- Job: encloses the electrics of a bench robot arm and carries the arm's turning joint. 60 a year.
- Datum: centre of the foot plate's top face; x forward, z up.
- Foot plate: 406 x 266, with 6.6 mm holes at x = -165, -105, -5, 135 and y = ±120. Hollow 10 mm dowels stand round the first (y = -120) and the last (y = 120).
- Turning joint: axis at x = 60; flange 116 across and 8 thick, its top at z = 131; body 94 across below it; six M5 threads on a 105 circle, the first 30° from x, screwed from below. An M6 stop screw goes through the flange 50.5 behind the axis; its tip ends level with the flange's underside and needs 1 mm of room there. A plinth turns 1.5 above.
- Load: 200 N down, 130 N m overturning, 130 N m twist.
- Inside: equipment up to z = 111; an 80 mm fan behind the near wall at x = -53, z = 68; fuses and plugs that need hand access from the far side.
- Far side: a cover over the hand opening, 116 x 92 and 2 thick, centred at x = 65, z = 63, on four M3 screws ±45 along and ±41 up from there.
- Earth: 230 V comes in at the rear, so the housing needs an earth lug, on an M4 screw from below at x = 7, y = 0.
- Rear: two connectors and three switches, each M20 with a flat. Near side: one 12 mm lamp.
- Dry indoor use; bronze, stylised look.

The part is a large, thin box. Cut from solid it would need a 35 kg block, so I cast it in A356 over one sand core, with 4 mm walls, a 6 mm roof and 1° of draft.

The roof thickens to a boss under the joint. A 117 mm recess, 8 deep, takes the flange, and 8 mm of metal stays under it for the screws. Overturning pulls the worst screw with 2 × 130 / (6 × 0.0525) = 825 N, which suits M5.

Eight columns merge with the side walls and take M6 threads 14 deep. The rear slopes at 45°, so connectors and switches face the user; their holes have flats against turning.

Seven 46 x 6.5 slots in the near wall let the fan draw air in; seven more in the far wall and a band of slanted slots in front let it out. A 104 x 72 opening in the far wall admits a hand. Rim and joint seat are milled after casting.

The part in CadQuery (millimetres):

```python
"""Base housing. Here z = 0 is the foot plate's underside, 15 below the brief's datum."""

from math import atan2, cos, degrees, hypot, radians, sin, sqrt, tan
import cadquery as cq

YAW_X = 60
LEAD_IN = 0.5
FOOT_T = 15
BASE_L, BASE_W, BASE_TOP, BASE_EDGE = 388, 255, 146, 3
BASE_DRAFT = 1
SLOPE_X, SLOPE_A = -89, 45
BASE_WALL, BASE_ROOF, BASE_INSIDE_R = 4, 6, 4
COLUMN_R = 7.5
COLUMNS = [(x, y) for x in (-165, -105, -5, 135) for y in (-120, 120)]
FOOT_DOWELS, FOOT_DOWEL = [COLUMNS[0], COLUMNS[-1]], (10, 6)  # hollow, round two of the screws: across, long
YAW_BOSS_D, YAW_BOSS_T, YAW_SPOT_D = 134, 16, 118
VENT_X, VENT_Z, VENT_L, VENT_H, VENT_PITCH, VENTS = -53, 83, 46, 6.5, 13, 7
BAND_Z, BAND_H, BAND_SLOT, BAND_PITCH, BAND_SLOTS = 62, 22, 7, 12, 19
BAND_LEAN, BAND_DEPTH, BAND_W = 20, 9, 245
SLOT_R = 1.6  # corners of all slots
CHEVRON_Y, CHEVRON_Z, CHEVRON_PITCH, CHEVRON_SIZE, CHEVRON_W, CHEVRON_DEPTH = 98, 125, 11, 4.5, 2, 0.8
LAMP_X = 166
LAMP_Z = 120
LAMP_HOLE = 12.5
CONNECTOR_Y = 59
CONNECTOR_DOWN = 35
PANEL_THREAD, PANEL_FLAT, PANEL_PLAY = 20, 8.8, 0.2  # M20 x 1 with a flat, so far from its axis; the holes' play a side
SWITCH_DOWN, SWITCH_PITCH = 95, 46  # mains switch, release button and axis selector in a row
BASE_DIMPLE_D, BASE_DIMPLE_IN, BASE_DIMPLE_PITCH = 2, 7, 8
HATCH_X = 65
HATCH_Z = 78
HATCH_L = 104
HATCH_H = 72
HATCH_R = 8
HATCH_SCREWS = [(x, y) for x in (-45, 45) for y in (-41, 41)]
HOUSING_EARTH_AT = (YAW_X - 53, 0)
YAW_STOP_R = 50.5
YAW_STOP_ROOM = (8, 1)
YAW_BODY_D, YAW_FLANGE_D, YAW_FLANGE_T, YAW_PCD = 94, 116, 8, 105
PITCH = {2: 0.4, 2.5: 0.45, 3: 0.5, 4: 0.7, 5: 0.8, 6: 1, 8: 1.25}
CLEAR = {2: 2.4, 2.5: 2.9, 3: 3.4, 4: 4.5, 5: 5.5, 6: 6.6, 8: 9}


def polar(r, angle, at=(0, 0)):
    return at[0] + r * cos(radians(angle)), at[1] + r * sin(radians(angle))


def circle_of(d, count, first=0):
    return [polar(d / 2, first + 360 * k / count) for k in range(count)]


def turned(profile):
    """A turned piece, from corners (diameter, z)."""
    return cq.Workplane("XZ").polyline([(d / 2, z) for d, z in profile]).close().revolve(360, (0, 0, 0), (0, 1, 0))


def core_d(d):
    return round((d - PITCH[d]) * 20 + 0.01) / 20


def drill_depth(d, depth):
    return depth + 1.6 * PITCH[d]


def point(d):
    """Height of a carbide drill's point."""
    return d / 2 * tan(radians(20))


def drill(plane, points, d, depth):
    """Holes go down from the places on that plane, and clear 1 above them."""
    return cq.Workplane(plane).workplane(offset=1).pushPoints(points).circle(d / 2).extrude(-depth - 1)


def tap(d, depth):
    """A tapped hole that goes up from z = 0."""
    end = drill_depth(d, depth)
    return turned([(0, 0), (d, 0), (d, depth), (core_d(d), depth), (core_d(d), end), (0, end + point(core_d(d)))])


def stitched(corners, pitch):
    """Places along straight runs, one at each corner and evenly between."""
    places = [corners[0]]
    for (x0, y0), (x1, y1) in zip(corners, corners[1:]):
        count = round(hypot(x1 - x0, y1 - y0) / pitch)
        places += [(x0 + (x1 - x0) * k / count, y0 + (y1 - y0) * k / count) for k in range(1, count + 1)]
    return places


def strip(workplane, a, b, width):
    """A slot with round ends between two points."""
    middle = ((a[0] + b[0]) / 2, (a[1] + b[1]) / 2)
    length, angle = hypot(b[0] - a[0], b[1] - a[1]), degrees(atan2(b[1] - a[1], b[0] - a[0]))
    return workplane.pushPoints([middle]).slot2D(length + width, width, angle)


def band():
    """A row of slanted slots. The one at either end is cut short by the edge of its face."""
    row = cq.Workplane("YZ", origin=(BASE_L / 2, 0, BAND_Z))
    for k in range(BAND_SLOTS + 2):
        at = (k - (BAND_SLOTS + 1) / 2) * BAND_PITCH
        row = row.polyline([(at + x * BAND_SLOT / 2 - y * BAND_LEAN / 2, y * BAND_H / 2) for x, y in ((-1, -1), (1, -1), (1, 1), (-1, 1))]).close()
    face = cq.Workplane("XY", origin=(BASE_L / 2, 0, BAND_Z)).box(4 * BAND_DEPTH, BAND_W, 2 * BAND_H)
    return row.extrude(-BAND_DEPTH).intersect(face).edges("|X").fillet(SLOT_R)


def shifted(at, points):
    return [(at[0] + x, at[1] + y) for x, y in points]


YAW_HOLES = circle_of(YAW_PCD, 6, 30)
YAW_SEAT = [
    (0, 0),
    (YAW_FLANGE_D + 1, 0),
    (YAW_FLANGE_D + 1, -YAW_FLANGE_T),
    (YAW_BODY_D + 2 * LEAD_IN, -YAW_FLANGE_T),
    (YAW_BODY_D, -YAW_FLANGE_T - LEAD_IN),
    (YAW_BODY_D, -YAW_BOSS_T),
    (0, -YAW_BOSS_T),
]
COLUMN_TAP = 14
SLOPE = cq.Plane(
    origin=(SLOPE_X, 0, BASE_TOP),
    xDir=(-cos(radians(SLOPE_A)), 0, -sin(radians(SLOPE_A))),
    normal=(-sin(radians(SLOPE_A)), 0, cos(radians(SLOPE_A))),
)
PANEL_PLACES = [(CONNECTOR_DOWN, CONNECTOR_Y), (CONNECTOR_DOWN, -CONNECTOR_Y), *[(SWITCH_DOWN, k * SWITCH_PITCH) for k in range(3)]]


def lean(z):
    """How far the housing's walls have drawn in at that height."""
    return (z - FOOT_T) * tan(radians(BASE_DRAFT))


def on_wall(side, x, z):
    """A place on the housing's near (-1) or far (1) wall, looking out."""
    return cq.Plane(
        origin=(x, side * (BASE_W / 2 - lean(z)), z),
        xDir=(1, 0, 0),
        normal=(0, side * cos(radians(BASE_DRAFT)), sin(radians(BASE_DRAFT))),
    )


LAMP_PLANE, HATCH_PLANE = on_wall(-1, LAMP_X, LAMP_Z), on_wall(1, HATCH_X, HATCH_Z)


def above_slope(offset=0):
    return cq.Workplane(SLOPE).workplane(offset=offset).rect(2 * BASE_L, 2 * BASE_L).extrude(BASE_L)


def room_plan(z):
    """Outline of the room at that height, round the columns. All its arcs keep their centres as the walls draw in."""
    corner_r = 2 * BASE_INSIDE_R
    cx, cy = BASE_L / 2 - BASE_WALL - corner_r, BASE_W / 2 - BASE_WALL - corner_r
    r, column_r = corner_r - lean(z), COLUMN_R + lean(z)
    diagonal = r * sqrt(0.5)
    plan = cq.Workplane("XY", origin=(0, 0, z)).moveTo(-cx, -cy - r)
    for side in (-1, 1):
        way = -side
        wall = side * (cy + r)
        for x, y in sorted((c for c in COLUMNS if c[1] * side > 0), key=lambda c: c[0] * way):
            rise = abs(y) - cy
            reach = sqrt((COLUMN_R + corner_r) ** 2 - rise**2)
            angle = degrees(atan2(rise, reach))
            mid_x, mid_y = polar(r, (90 + angle) / 2)
            end_x, end_y = polar(column_r, angle)
            plan = (
                plan.lineTo(x - way * reach, wall)
                .threePointArc((x - way * (reach - mid_x), side * (cy + mid_y)), (x - way * end_x, y - side * end_y))
                .threePointArc((x, y - side * column_r), (x + way * end_x, y - side * end_y))
                .threePointArc((x + way * (reach - mid_x), side * (cy + mid_y)), (x + way * reach, wall))
            )
        plan = (
            plan.lineTo(way * cx, wall)
            .threePointArc((way * (cx + diagonal), side * (cy + diagonal)), (way * (cx + r), side * cy))
            .lineTo(way * (cx + r), -side * cy)
            .threePointArc((way * (cx + diagonal), -side * (cy + diagonal)), (way * cx, -wall))
        )
    return plan.close().val()


def base_room():
    room = cq.Solid.makeLoft([room_plan(FOOT_T), room_plan(BASE_TOP - BASE_ROOF)], True)
    boss = turned([(0, 0), (YAW_BOSS_D + 20, 0), (YAW_BOSS_D + 20, -BASE_ROOF), (YAW_BOSS_D - 8, -YAW_BOSS_T - 2), (0, -YAW_BOSS_T - 2)])
    return (
        cq.Workplane(obj=room)
        .cut(above_slope(-BASE_WALL))
        .faces()
        .filter(lambda f: f.normalAt().z > 0.5)
        .edges()
        .fillet(BASE_INSIDE_R - 1)
        .cut(boss.translate((YAW_X, 0, BASE_TOP)))
    )


def base_body():
    """The outside of the housing."""
    return (
        cq.Workplane("XY", origin=(0, 0, FOOT_T))
        .rect(BASE_L, BASE_W)
        .extrude(BASE_TOP - FOOT_T, taper=BASE_DRAFT)
        .cut(above_slope())
        .edges()
        .filter(lambda e: e.Center().z > FOOT_T + 1)
        .fillet(BASE_EDGE)
    )


def vent_slots():
    return (
        cq.Workplane("XZ", origin=(VENT_X, BASE_W, VENT_Z))
        .rarray(1, VENT_PITCH, 1, VENTS)
        .rect(VENT_L, VENT_H)
        .extrude(2 * BASE_W)
        .edges("|Y")
        .fillet(SLOT_R)
    )


def chevrons():
    """Each as the three points of its stroke, across and up the front."""
    return [[(side * (y - CHEVRON_SIZE / 2), CHEVRON_Z + CHEVRON_SIZE), (side * (y + CHEVRON_SIZE / 2), CHEVRON_Z), (side * (y - CHEVRON_SIZE / 2), CHEVRON_Z - CHEVRON_SIZE)]
            for side in (-1, 1) for y in (CHEVRON_Y - CHEVRON_PITCH, CHEVRON_Y, CHEVRON_Y + CHEVRON_PITCH)]


def base_dimples():
    """All round a side wall: up its rear and its slope, along its top, down its front and back along its foot."""
    x, top, low = BASE_L / 2 - BASE_DIMPLE_IN, BASE_TOP - BASE_DIMPLE_IN, FOOT_T + BASE_DIMPLE_IN
    brow = SLOPE_X + BASE_DIMPLE_IN * tan(radians(SLOPE_A / 2))
    return stitched([(-x, low), (-x, top - (brow + x) * tan(radians(SLOPE_A))), (brow, top), (x - lean(top), top), (x, low), (-x, low)], BASE_DIMPLE_PITCH)[:-1]


def dimple(side, x, z):
    """A cone into that wall, from 1 outside it."""
    depth = BASE_DIMPLE_D / 2
    tip = side * (BASE_W / 2 - lean(z) - depth)
    return cq.Solid.makeCone(0, depth + 1, depth + 1, cq.Vector(x, tip, z), cq.Vector(0, side, 0))


CHEVRON_FLOOR = BASE_L / 2 - lean(CHEVRON_Z) - CHEVRON_DEPTH


def stop_room():
    """In the yaw's seat, under the tip of the stop screw."""
    seat = cq.Workplane("XY", origin=(0, 0, BASE_TOP - YAW_FLANGE_T))
    start = YAW_X - YAW_STOP_R
    return strip(seat, (start, 0), (start + YAW_STOP_ROOM[0], 0), YAW_STOP_ROOM[0]).extrude(-YAW_STOP_ROOM[1])


def panel_holes():
    """Each has a flat, so that no connector or switch can turn in it."""
    r, flat = PANEL_THREAD / 2 + PANEL_PLAY, PANEL_FLAT + PANEL_PLAY
    half = sqrt(r**2 - flat**2)
    hole = (
        cq.Workplane("XY")
        .moveTo(flat, -half)
        .lineTo(flat, half)
        .threePointArc((-r, 0), (flat, -half))
        .close()
        .extrude(-BASE_WALL - 1)
        .edges("|Z")
        .fillet(2.1)
        .val()
    )
    return cq.Workplane(SLOPE).pushPoints(PANEL_PLACES).eachpoint(lambda loc: hole.moved(loc), True)


def make_base_housing():
    top = cq.Plane.XY((0, 0, BASE_TOP))
    housing = base_body().cut(base_room())

    # seat of the yaw joint
    spot = turned([(0, -YAW_BOSS_T - 5), (YAW_SPOT_D, -YAW_BOSS_T - 5), (YAW_SPOT_D, -YAW_BOSS_T), (0, -YAW_BOSS_T)])
    housing = (
        housing.cut(turned(YAW_SEAT).translate((YAW_X, 0, BASE_TOP)))
        .cut(spot.translate((YAW_X, 0, BASE_TOP)))
        .cut(stop_room())
        .cut(drill(top, shifted((YAW_X, 0), YAW_HOLES), CLEAR[5], YAW_BOSS_T))
        .cut(drill(top, [HOUSING_EARTH_AT], 4, YAW_BOSS_T))  # M4
    )

    thread = tap(6, COLUMN_TAP).val()
    housing = housing.cut(
        cq.Workplane("XY", origin=(0, 0, FOOT_T)).pushPoints(COLUMNS).eachpoint(lambda loc: thread.moved(loc), True)
    )
    housing = housing.cut(
        cq.Workplane("XY", origin=(0, 0, FOOT_T - 1))
        .pushPoints(FOOT_DOWELS)
        .circle(FOOT_DOWEL[0] / 2)
        .extrude(1 + FOOT_DOWEL[1] / 2 + 0.3)
    )

    hatch = (
        cq.Workplane("XZ", origin=(HATCH_X, 0, HATCH_Z))
        .rect(HATCH_L, HATCH_H)
        .extrude(-BASE_W)
        .edges("|Y")
        .fillet(HATCH_R)
    )
    housing = (
        housing.cut(vent_slots())
        .cut(band())
        .cut(hatch)
        .cut(drill(HATCH_PLANE, HATCH_SCREWS, 3, BASE_WALL + 1))  # M3
    )
    housing = housing.cut(cq.Compound.makeCompound([dimple(side, x, z) for side in (-1, 1) for x, z in base_dimples()]))

    for upper, tip, lower in chevrons():
        front = cq.Workplane("YZ", origin=(CHEVRON_FLOOR, 0, 0))
        first = strip(front, upper, tip, CHEVRON_W).extrude(BASE_WALL)
        front = cq.Workplane("YZ", origin=(CHEVRON_FLOOR, 0, 0))
        second = strip(front, tip, lower, CHEVRON_W).extrude(BASE_WALL)
        housing = housing.cut(first.union(second))

    return housing.cut(drill(LAMP_PLANE, [(0, 0)], LAMP_HOLE, BASE_WALL + 1)).cut(panel_holes())


result = make_base_housing()
```
